Rollers that carry a coil winder's spinning ring are kept at the ring's speed by an endless round belt. This sheave drives that belt. 150 a year are needed.

Distances are in mm, rearward from a shoulder on the shaft.

- The shaft is 8 across and turns at 2,000 rpm. It has a flat 3.5 from its axis, from 0.5 to 6.5, for an M3 x 8 set screw, which must be reached with a key from the side.
- A timing pulley on the same shaft begins at 12.5.
- The belt is 4 thick, and its centre runs at 9.
- The driven sheaves measure 32 at the belt's centre line and must turn at 5,190 rpm.
- The belt only makes up the friction of the rollers and their bearings.

The speeds fix the diameter: 32 × 5,190/2,000 = 83 at the belt's centre line. The groove is a half round of radius 2.1 that sinks the 4 mm belt to half its thickness, so 83 is also the outside diameter.

It is turned from 6061, which keeps a disc of this size light on the shaft. Hub, groove and bore are cut in one chucking, so the groove runs true and the belt's tension stays even.

The rim is only 6 wide, which leaves a lip of 0.9 on each side of the groove. The other 6 mm are a hub 24 across that bears on the shaft's shoulder. This puts the set screw, 3 from the shoulder, in the open hub, where a key reaches it past the rim. Through a full-width disc its hole would have to be 41.5 - 4 = 37.5 deep. The screw ends 11.5 from the axis, just inside the hub.

The sheave is 12 long in all and clears the timing pulley by 0.5.

The model, in build123d:

```python
"""Main sheave. The shaft's shoulder is at z = -22, and rearward is toward -z."""

from build123d import *

SHAFT_D = 8
MAIN_SHEAVE_D = 83
MAIN_SHEAVE_HUB = 24
SHEAVE_W = (-34, -22)
CORD = 4
CORD_W = (-31, -25)
SHEAVE_SCREW_W = sum(CORD_W) / 2
CUT = Mode.SUBTRACT
ON_BASE = (Align.CENTER, Align.CENTER, Align.MIN)


def facing(origin, z_dir, x_dir=None):
    return Location(Plane(origin, x_dir=x_dir, z_dir=z_dir))


def rod(d, z0, z1, places=((0, 0),), mode=Mode.ADD):
    with Locations(*[(*p, z0) for p in places]):
        Cylinder(d / 2, z1 - z0, align=ON_BASE, mode=mode)


def bore(d, z0, z1, places=((0, 0),)):
    rod(d, z0, z1, places, CUT)


def drill(d, start, along, depth, mode=CUT):
    with Locations(facing(start, along)):
        Cylinder(d / 2, depth, align=ON_BASE, mode=mode)


def turned(profile, mode=Mode.ADD):
    """Revolves a closed profile of (diameter, z) about z."""
    revolve(Face(Wire.make_polygon([(d / 2, 0, z) for d, z in profile])), Axis.Z, mode=mode)


def stepped(z0, *steps, edge=0.4):
    """A shaft from z0 through steps (diameter, up to z); edge is the chamfer of both ends, or of each."""
    starts = [z0, *[z for _, z in steps]]
    outline = [p for (d, z), start in zip(steps, starts) for p in ((d, start), (d, z))]
    (d0, _), (d1, z1), (e0, e1) = outline[0], outline[-1], edge if isinstance(edge, tuple) else (edge, edge)
    turned(dict.fromkeys([(0, z0), (d0 - 2 * e0, z0), (d0, z0 + e0), *outline[1:-1], (d1, z1 - e1), (d1 - 2 * e1, z1), (0, z1)]))


def sheave_cuts(d, grooves, screw):
    with Locations(*[(0, 0, w) for w in grooves]):
        Torus(d / 2 + 0.1, CORD / 2 + 0.1, mode=CUT)
    bore(SHAFT_D, *SHEAVE_W)
    drill(3, (0, 0, screw), (1, 0, 0), d)


with BuildPart() as p:
    stepped(SHEAVE_W[0], (MAIN_SHEAVE_D, SHEAVE_SCREW_W), (MAIN_SHEAVE_HUB, SHEAVE_W[1]), edge=0.2)
    sheave_cuts(MAIN_SHEAVE_D, CORD_W[:1], CORD_W[1])

result = p.part
```
